Cables and air tubes leave a robot's right hand through its oval collar, and a tug outside must not reach the plugs inside. Design the strain relief. Datum: the collar's centre, x across toward the little finger, y toward the palm.

The bore has half axes of 27.2 × 19.2 mm. A groove 2 mm wide widens it to 28.7 × 20.7, with R0.5 corners; your outer face is level with the groove's outer side.

Five flat ribbons of twelve 1.2 mm wires at 1.27 mm pitch lie along x, centred at (−10, −5), (−12, −10.5), (1, −16), (12, −10.5) and (17, −5). Five 2.5 mm silicone tubes pass at (−10, 8), (−4, 12), (2, 16), (8, 12) and (14, 8), and are to be bonded in. A snagged tube pulls with about 10 N.

The harness is complete before your part goes on. Five a year.

The harness can't be threaded, so every opening has to reach the rim, and the part must flex open. That calls for rubber: silicone of about Shore A 40, cast in a simple mould. The slots are too fine to cut cleanly afterwards, so blades and pins in the cavity form them, straight through the thickness.

The body is 6 mm thick and 0.5 mm larger than the bore all round, so pressing it in closes the slots on the cables. A 2 mm bead at the outer end, also 0.5 oversize, sits in the groove and stops the part from being pulled out.

Ribbon slots are 0.9 mm high for 1.2 mm wires, which gives the grip. Each runs out to the nearer side. The tube holes are 2.6 mm, leaving a thin film for silicone adhesive, and a 0.9 mm slit leads from each to the palm-side rim.

The model, in CadQuery:

```python
"""Grommet. Every slot and hole is open to the rim, so that it is laid round the finished harness. It grips the ribbons, and the air tubes are bonded in it with silicone adhesive."""

import math
import cadquery as cq

WAYS = 12
WIRE_PITCH = 1.27
TUBE_D = 2.5
TUBE_PLAY = 0.1  # for silicone adhesive
COLLAR_A = 31
COLLAR_B = 23
WALL, ROOT_WALL = 2.3, 3.8  # in from the collar's half axes: to the groove's floor, and to the bore
GROMMET_T = 6
GROMMET_SQUEEZE = 0.5
BEAD_W = 2
SLOT_W = 0.9  # grips a ribbon
GATHER = {  # where a digit's wires have come together as a ribbon; from here it runs straight through the grommet
    "Thumb": (-10, -5, 11),
    "Index": (-12, -10.5, 26),
    "Middle": (1, -16, 30),
    "Ring": (12, -10.5, 30),
    "Little": (17, -5, 26),
}
TUBES = {  # x and y in the collar; the other three place the tube outside the hand, and are not used here
    "Thumb": (-10, 8, 9, -12, 58),
    "Index": (-4, 12, 13.5, -12, 68),
    "Middle": (2, 16, 21, -7, 92),
    "Ring": (8, 12, 13.5, -7.5, 76),
    "Little": (14, 8, 9, -7.5, 62),
}

a, b = COLLAR_A - WALL + GROMMET_SQUEEZE, COLLAR_B - WALL + GROMMET_SQUEEZE

# body, and the bead at its outer end
grommet = (
    cq.Workplane("XY")
    .ellipse(COLLAR_A - ROOT_WALL + GROMMET_SQUEEZE, COLLAR_B - ROOT_WALL + GROMMET_SQUEEZE)
    .extrude(GROMMET_T)
    .union(cq.Workplane("XY").ellipse(a, b).extrude(BEAD_W))
)

# slots for the ribbons, holes for the tubes
slots = (
    cq.Workplane("XY")
    .pushPoints([(x + math.copysign(a - WAYS * WIRE_PITCH / 2, x), y) for x, y, _ in GATHER.values()])
    .slot2D(2 * a, SLOT_W)
    .extrude(GROMMET_T)
)
holes = (
    cq.Workplane("XY")
    .pushPoints([(x, y) for x, y, *_ in TUBES.values()])
    .circle((TUBE_D + TUBE_PLAY) / 2)
    .extrude(GROMMET_T)
    .pushPoints([(x, y + b / 2) for x, y, *_ in TUBES.values()])
    .rect(SLOT_W, b)
    .extrude(GROMMET_T)
)

result = grommet.cut(slots).cut(holes)
```
